Fingers lift a kettle's lid by this knob while the metal below it is at 100 °C.

- It stands on an 18 mm flat at the crown of the lid; take that flat as datum.
- A 3.5 mm thread-cutting screw comes up through the flat on the axis and reaches 14.2 mm into the knob.
- It must stay cool enough for bare fingers and give them something to hook under.
- The lid assembly weighs only 0.8 N, but the knob gets knocked and pulled.
- Height at most 30 mm, to fit a shelf.
- Steam and wet hands are normal.
- Quantity: 20,000 a year.

Beech conducts little heat and takes a thread-cutting screw directly, so no insert is needed. The knob is turned from rod, foot first, then turned round for the crown. The grain runs along the axis. A dark coat finishes it.

The head is 27 mm across and the neck 14.5 mm, so fingertips have a 6 mm overhang to hook under. The whole is 20 mm high, with a gently domed crown. The foot widens to 16.5 mm, which steadies the knob and still fits on the 18 mm flat.

The pilot hole is 2.5 mm, about 0.7 of the screw's diameter, and leaves 6 mm of wood round it at the neck. It is 15.5 mm deep, so the screw's tip stops 1.3 mm short of the bottom, and 4.5 mm of wood remains above it.

The model, in FreeCAD:

```python
"""Knob."""

import math

import FreeCAD as App
import Part
from FreeCAD import Vector

KNOB_R, KNOB_H, NECK_R, FOOT_R = 13.5, 20, 7.25, 8.25
KNOB = [(KNOB_R, 16, 1.5), (KNOB_R, 13, 3), (NECK_R, 5.5, 1.5), (NECK_R, 3.5, 2), (FOOT_R, 2, 1)]  # corners: r, z, radius
PILOT_D = 2.5
PILOT_DEPTH = 15.5


def polar(centre, radius, angle):
    """Point of an arc in the XZ plane, at an angle from the Z axis."""
    return centre + Vector(math.sin(angle), 0, math.cos(angle)) * radius


def round_corner(before, corner, after, radius):
    """Start, middle and end of the arc that rounds a corner between two lines."""
    a = (before - corner).normalize()
    b = (after - corner).normalize()
    half = a.getAngle(b) / 2
    setback = radius / math.tan(half)
    middle = corner + (a + b).normalize() * (radius / math.sin(half) - radius)
    return corner + a * setback, middle, corner + b * setback


def knob_profile():
    """Half of the knob's section, from its axis to its outline."""
    corners = [Vector(r, 0, z) for r, z, _ in KNOB]
    top, foot, origin = Vector(0, 0, KNOB_H), Vector(FOOT_R, 0, 0), Vector(0, 0, 0)

    # the crown is an arc centred on the axis
    edge_r, edge_z, edge_radius = KNOB[0]
    drop = KNOB_H - edge_z
    crown_r = (edge_r**2 + drop**2) / (2 * drop)
    crown_centre = Vector(0, 0, KNOB_H - crown_r)

    # its rounded edge touches the crown from inside, then the side of the knob
    angle = math.asin((edge_r - edge_radius) / (crown_r - edge_radius))
    edge_centre = polar(crown_centre, crown_r - edge_radius, angle)
    crown_end = polar(crown_centre, crown_r, angle)
    edge_mid = polar(edge_centre, edge_radius, (angle + math.pi / 2) / 2)
    last = edge_centre + Vector(edge_radius, 0, 0)
    edges = [
        Part.Arc(top, polar(crown_centre, crown_r, angle / 2), crown_end).toShape(),
        Part.Arc(crown_end, edge_mid, last).toShape(),
    ]

    points = corners + [foot]
    for i in range(1, len(KNOB)):
        start, middle, end = round_corner(points[i - 1], points[i], points[i + 1], KNOB[i][2])
        edges.append(Part.LineSegment(last, start).toShape())
        edges.append(Part.Arc(start, middle, end).toShape())
        last = end

    for point in (foot, origin, top):
        edges.append(Part.LineSegment(last, point).toShape())
        last = point
    return Part.Face(Part.Wire(edges))


knob = knob_profile().revolve(Vector(0, 0, 0), Vector(0, 0, 1), 360)
pilot = Part.makeCylinder(PILOT_D / 2, PILOT_DEPTH)

result = knob.cut(pilot)
Part.show(result)
```
